A cam plate slides between two aluminium walls. On each side a shoe guides it, so that side loads don't reach the piston rod.

The shoe must:
- sit fast on two 5 mm steel pins, 14 mm apart along the travel;
- run in a track 21 mm wide, 51 mm long and 5 mm deep, closed at the far end with R6 corners. The first pin starts 16 mm from the open end, and the travel is 10 mm;
- not stand out past the track's edge, because steel jaws pass 0.65 mm from it; the pins end 0.5 mm short of the track's floor;
- take half of a 990 N side load when one jaw stalls;
- run without grease, about 1.5 million cycles a year, up to 60 °C, and never jam.

1,200 a year.

Dry running against aluminium points to a plastic. I choose acetal, milled from sheet and reamed.

The length follows from the press fit. Each pin's centre lies at least 10 mm, two pin diameters, from any edge, so the acetal doesn't crack. That makes the shoe 14 + 20 = 34 mm long. At the end of its travel it stops 1 mm short of the track's end. Its R5 corners clear the track's R6.

It is 20.8 mm wide. Between 20 and 60 °C the acetal grows about 0.07 mm more than the aluminium over that width, so most of the 0.2 mm of play remains.

At 4.5 mm thick it lies flush with the track's edge and 0.5 mm off its floor. The straight part of one flank, 24 x 4.5 mm, carries 495 N at 4.6 MPa.

The holes are 4.97 mm, 0.03 under the pins, and chamfered on both faces, so it can be pressed on either way round.

The model, in OpenSCAD:

```openscad
// Guide shoe. It passes the cam's side load to an aluminium wall. Z = 0 faces the cam, X runs along the track

$fn = 96;
eps = 0.01;

LEAD_IN = 0.3;
FREE = 0.2;  // between milled faces that must not bind
TRACK_W = 21;
PIN_D = 5;
CAM_PIN_SPAN = 14;
SHOE_EDGE = 2 * PIN_D;  // from a pressed pin's centre to the acetal's edge, at least
SHOE_W = TRACK_W - FREE;
SHOE_L = CAM_PIN_SPAN + 2 * SHOE_EDGE;
SHOE_T = 4.5;
SHOE_R = 5;
SHOE_PRESS = 0.03;  // with room for the acetal to grow when warm

module rounded_rectangle(l, w, r) {
    offset(r = r)
        square([l - 2 * r, w - 2 * r], center = true);
}

// A through hole from z = 0 up to depth, with a lead-in at both ends.
module chamfered_hole(d, depth) {
    rotate_extrude()
        polygon([
            [0, -eps],
            [d / 2 + LEAD_IN + eps, -eps],
            [d / 2, LEAD_IN],
            [d / 2, depth - LEAD_IN],
            [d / 2 + LEAD_IN + eps, depth + eps],
            [0, depth + eps]
        ]);
}

module shoe() {
    difference() {
        linear_extrude(height = SHOE_T)
            rounded_rectangle(SHOE_L, SHOE_W, SHOE_R);
        for (x = [-CAM_PIN_SPAN / 2, CAM_PIN_SPAN / 2])
            translate([x, 0, 0])
                chamfered_hole(PIN_D - SHOE_PRESS, SHOE_T);
    }
}

shoe();
```
